In a tracked stair climber, the drive shaft runs from a gear case on one side to a bearing plate on the other. This part joins the two around the shaft and keeps the far bearing in line.

- The facing surfaces of gear case and plate are 83 mm apart.
- Each has a round seat, 46 mm in diameter and 5 mm deep, on the shaft's axis.
- The shaft between them is 25 mm in diameter and turns; it must not touch.
- A separate tie, 80 mm from the axis, stops the plate from turning. If one track takes the whole peak torque of 185 N m, tie and tube each carry 185 / 0.08 = 2.3 kN across their axes.
- Both neighbours are aluminium.
- 300 a year.

The distance between the two faces sets the bearing's position, so shoulders set it and the seats only centre. The body is 52 mm in diameter and 83 mm long between shoulders. Each spigot is 4.7 mm long in a 5 mm seat, so it can't bottom before the shoulder lands. The spigots are 46.03 mm in diameter, a light press, which leaves no play at the bearing.

The bore is 38 mm, 6.5 mm clear of the shaft all round. The weakest section is the spigot, with a 4 mm wall. As a cantilever it sees 2,300 N x 83 mm / 5,130 mm³ = 37 MPa, far below what 6061-T6 carries. The same metal as its neighbours also expands with them.

It is turned from thick-walled tube, which saves boring out a solid bar. Small chamfers lead the spigots in.

CAD program (FreeCAD, mm):

```python
"""Shaft tube."""

import FreeCAD as App
import Part
from FreeCAD import Vector

CASE_Y = 14
LID_FLOOR = 74
TUBE_D, TUBE_SPIGOT, SPIGOT_L = 52, 46, 5
PRESS = 0.03


def spun(corners):
    """Revolves corners (radius, z) about z."""
    points = [Vector(r, 0, z) for r, z in corners]
    face = Part.Face(Part.makePolygon(points + points[:1]))
    return face.revolve(Vector(0, 0, 0), Vector(0, 0, 1), 360)


def stepped(start, steps, edge=0.5, bore=False):
    """A shaft or a bore along z: steps are (diameter, where it ends). Both ends have a chamfer."""
    corners, z, flare = [(0, start)], start, 1 if bore else -1
    for k, (d, end) in enumerate(steps):
        first, last = k == 0 and edge, k == len(steps) - 1 and edge
        corners += [(d / 2 + flare * edge, z), (d / 2, z + edge)] if first else [(d / 2, z)]
        corners += [(d / 2, end - edge), (d / 2 + flare * edge, end)] if last else [(d / 2, end)]
        z = end
    return spun(corners + [(0, z)])


tube = stepped(-LID_FLOOR + 0.3, [(TUBE_SPIGOT + PRESS, -LID_FLOOR + SPIGOT_L), (TUBE_D, CASE_Y), (TUBE_SPIGOT + PRESS, CASE_Y + SPIGOT_L - 0.3)])
tube = tube.cut(stepped(-LID_FLOOR + 0.3, [(38, CASE_Y + SPIGOT_L - 0.3)], bore=True))

result = tube
Part.show(result)
```
